This is the rear half of a two-leaf folding door on a machine's left side. Seen from outside, the body hinges run up its left edge and the folding hinges up its right.

Take x from the folding axis toward the body hinges and y up from the lower edge, in mm. The body hinge axis is at x 551. The doorway's edges are at x 552, y -3 and y 836; the front leaf's edge is at x -2. Both hinge lines have hinges at y 142 and 687, each held to this leaf by two M5 screws, 17 mm from its axis and 36 mm apart, put in from outside.

The leaf carries the front leaf, about 6 kg and 560 mm wide. The operator must see the mechanism through an opening of at least 350 x 600 mm, glazed from behind with a 5 mm pane. The leaf must not rattle or twist when pulled by hand. 60 a year.

A flat sheet with a large window would twist under the front leaf, so I fold a 16 mm flange round all four edges and weld the corner seams. The sheet is 2.28 mm DC01, which folds cleanly at an inside radius of one thickness. The leaf measures 547 x 833 mm: 2 mm off each hinge axis and 3 mm clear of the doorway above and below.

The window is 388 x 669 mm with 3 mm corners. It leaves 71 mm of sheet beside the folding hinges and 88 mm beside the body hinges, so the hinge screws stay clear of the glazing. Its outer edge is broken 0.3 mm for hands.

M5 would get fewer than three turns of thread in this sheet. Eight 7 mm holes therefore locate weld nuts behind it. The blank is cut by laser, folded, welded and then powder-coated.

CAD program (build123d, mm):

```python
"""Left rear leaf, outer face on z = 0. It is drawn with the brief's x, then mirrored: in the result the body hinges lie toward -x."""

import functools
import math
from build123d import *

Z = Vector(0, 0, 1)
ADD = Mode.ADD
CUT = Mode.SUBTRACT


def tan(angle):
    return math.tan(math.radians(angle))


def both(half, middle=0):
    return middle - half, middle + half


def rect(xs, ys, r=0):
    return [(xs[0], ys[0], r), (xs[1], ys[0], r), (xs[1], ys[1], r), (xs[0], ys[1], r)]


def level(points, z):
    return [(x, y, z) for x, y in points]


def spot(point, way=Z, across=None):
    """A place whose z points that way, and whose x points across."""
    return Location(Plane(point, x_dir=across, z_dir=way))


SHEET = 2.28
EDGE_BREAK = 0.3  # on cut edges that a hand meets
DOOR_H = 833
DOOR_DEPTH = 16
HINGE_GAP = 2
REAR_HINGE_X = 551
DOOR_HINGE_Y = (142, 687)
HINGE_HOLE_X = 17
HINGE_HOLE_Y = 18
WELD_NUT_HOLE = 7  # DIN 929 M5
WINDOW_LOW = 84
WINDOW_HIGH = 753
REAR_WINDOW = [(73, WINDOW_LOW), (461, WINDOW_LOW), (461, WINDOW_HIGH), (73, WINDOW_HIGH)]
REAR_LEAF = [(HINGE_GAP, 0), (REAR_HINGE_X - HINGE_GAP, 0), (REAR_HINGE_X - HINGE_GAP, DOOR_H), (HINGE_GAP, DOOR_H)]


def sketch(corners):
    """A face through (x, y) or (x, y, radius) corners."""
    with BuildSketch(mode=Mode.PRIVATE) as face:
        Polygon(*[c[:2] for c in corners], align=None)
        for x, y, radius in (c for c in corners if len(c) > 2 and c[2]):
            fillet(face.vertices().sort_by_distance((x, y, 0))[0], radius)
    return face.sketch


def raise_face(face, start, end, plane=Plane.XY, mode=ADD):
    extrude(plane.offset(start) * face, end - start, dir=plane.z_dir, mode=mode)


def prism(corners, start, end, plane=Plane.XY, mode=ADD):
    raise_face(sketch(corners), start, end, plane, mode)


def peg(d, points, way, length, mode=ADD):
    with Locations(*[spot(p, way) for p in points]):
        Cylinder(d / 2, length, align=(Align.CENTER, Align.CENTER, Align.MIN), mode=mode)


def rod(d, start, end, at=((0, 0),), mode=ADD):
    peg(d, level(at, start), Z, end - start, mode)


def bore(d, start, end, at=((0, 0),)):
    rod(d, start, end, at, CUT)


def break_edges(piece, *sides, outline=True):
    """Chamfers the outline and the cut-outs of the lowest (-1) or highest (1) face."""
    faces = [piece.faces().filter_by(Plane.XY).sort_by(Axis.Z, reverse=side > 0)[0] for side in sides]
    wires = [wire for face in faces for wire in face.inner_wires() if len(wire.edges()) > 1] + [face.outer_wire() for face in faces if outline]
    chamfer([edge for wire in wires for edge in wire.edges()], EDGE_BREAK)


def turn_at(before, corner, after):
    """The unit step to the left at a mitred corner, and the angle turned there."""
    a, b = (Vector(*corner[:2]) - Vector(*before[:2])).normalized(), (Vector(*after[:2]) - Vector(*corner[:2])).normalized()
    return Z.cross(a + b) / (1 + a.dot(b)), math.degrees(math.atan2(a.cross(b).Z, a.dot(b)))


def corner_turns(corners):
    return [turn_at(corners[k - 1], c, corners[(k + 1) % len(corners)]) for k, c in enumerate(corners)]


def inset(corners, by):
    """An anticlockwise outline, moved inward."""
    return [(c[0] + step.X * by, c[1] + step.Y * by) for c, (step, _) in zip(corners, corner_turns(corners))]


def rounded(corners, r):
    return [(*c[:2], r) for c in corners]


def pan(corners, t, depth):
    """Sheet with its outer face on z = 0 and a flange folded down from each edge; the corners are relieved."""
    flat, turns = inset(corners, 2 * t), corner_turns(corners)
    prism(flat, -t, 0)
    for k in range(len(flat)):
        start, end = Vector(*flat[k - 1]), Vector(*flat[k])
        edge, length = Plane(end, x_dir=(end - start).cross(Z), z_dir=start - end), (end - start).length
        prism([(-0.5, 0), (2 * t, 0, 2 * t), (2 * t, -depth), (t, -depth), (t, -t, t), (-0.5, -t)], 0, length, edge)
        prism(rect((t, 2 * t), (-depth, -2.5 * t)), 0.2 - t * tan(turns[k][1] / 2), length + t * tan(turns[k - 1][1] / 2) - 0.2, edge)


def hinge_holes(x, ys):
    return [(x, y) for middle in ys for y in both(HINGE_HOLE_Y, middle)]


@functools.cache
def make_right_rear_leaf():
    with BuildPart() as leaf:
        pan(REAR_LEAF, SHEET, DOOR_DEPTH)
        prism(rounded(REAR_WINDOW, 3), -SHEET, 0, mode=CUT)
        break_edges(leaf, 1, outline=False)
        bore(WELD_NUT_HOLE, -SHEET, 0, hinge_holes(HINGE_HOLE_X, DOOR_HINGE_Y) + hinge_holes(REAR_HINGE_X - HINGE_HOLE_X, DOOR_HINGE_Y))
    return leaf.part


result = mirror(make_right_rear_leaf(), Plane.YZ)
```
